In a short circuit, the neutral bar of a transformer is pushed lengthwise and would bend the soft winding leads it is bolted to. Beside each of the three leads we want a tie from the bar up to an insulating rail.

Put the datum at the tie's hole in the bar, on the bar's outer face. The bar is 80 mm high and 10 mm thick, with a 16 mm hole at mid-height for an M12 bolt. The rail's back is 60 mm in front of the bar's face. The rail is 100 mm high, centred 120 mm above the datum, with M12 holes 100 and 140 mm above it. An earthed steel bracket stands 28 mm to one side of the datum line at rail height. Plates on the lead begin 72 mm to the other side.

The push is 0.95 kN at the worst, and one tie may have to take it alone. Dry indoor air; 300 a year.

The tie has to cross a 60 mm gap and climb 120 mm, so a solid block that fills the gap is simpler than a bent strap and doesn't flex. GPO-3 laminate keeps the neutral bar insulated from the earthed bracket close by. The block is sawn and drilled.

It is 60 mm thick, 40 mm wide and 210 mm long, from the lower edge of the bar to the upper edge of the rail. The width leaves 8 mm to the bracket.

Three 13.5 mm holes take the M12 bolts. One bolt holds the bar, and its 16 mm hole takes up errors in position. Two bolts in the rail stop the block from swinging.

If one hanger takes the whole push, the moment at its lower rail bolt is 950 N × 100 mm. Over the drilled section of 15.4 cm³ that is 6.2 MPa, which is little for this laminate.

The model, in FreeCAD:

```python
"""Neutral hanger. Ties the neutral bar to the lead rail beside a start lead, so that a fault does not bend the lead."""

import FreeCAD as App
import Part
from FreeCAD import Vector

LV_BAR_T = 10
LAP_END = 20
LAP_PITCH = 40
BOARD_Y = 320
BOARD_H = 100
BOARD_RISE = 120
NEUTRAL_Y = 250
HANGER_W = 40
CLEAR = {4: 4.5, 6: 7, 8: 9, 10: 11, 12: 13.5, 16: 18, 20: 22, 30: 33}
LAP_HALF = LAP_PITCH / 2 + LAP_END
NEUTRAL_FACE = NEUTRAL_Y + LV_BAR_T
HANGER_T = BOARD_Y - NEUTRAL_FACE
BOTH = (-1, 1)
PAIR = [(0, s * LAP_PITCH / 2) for s in BOTH]


def pierce(shape, points, size, reach=30):
    """Cuts round holes at points of the XY plane, so far to each side of it."""
    holes = [Part.makeCylinder(size / 2, 2 * reach, Vector(x, y, -reach)) for x, y in points]
    return shape.cut(holes)


part = Part.makeBox(HANGER_W, LAP_HALF + BOARD_RISE + BOARD_H / 2, HANGER_T, Vector(-HANGER_W / 2, -LAP_HALF, 0))
part = pierce(part, [(0, 0)] + [(x, BOARD_RISE + y) for x, y in PAIR], CLEAR[12], reach=HANGER_T)

result = part
Part.show(result)
```
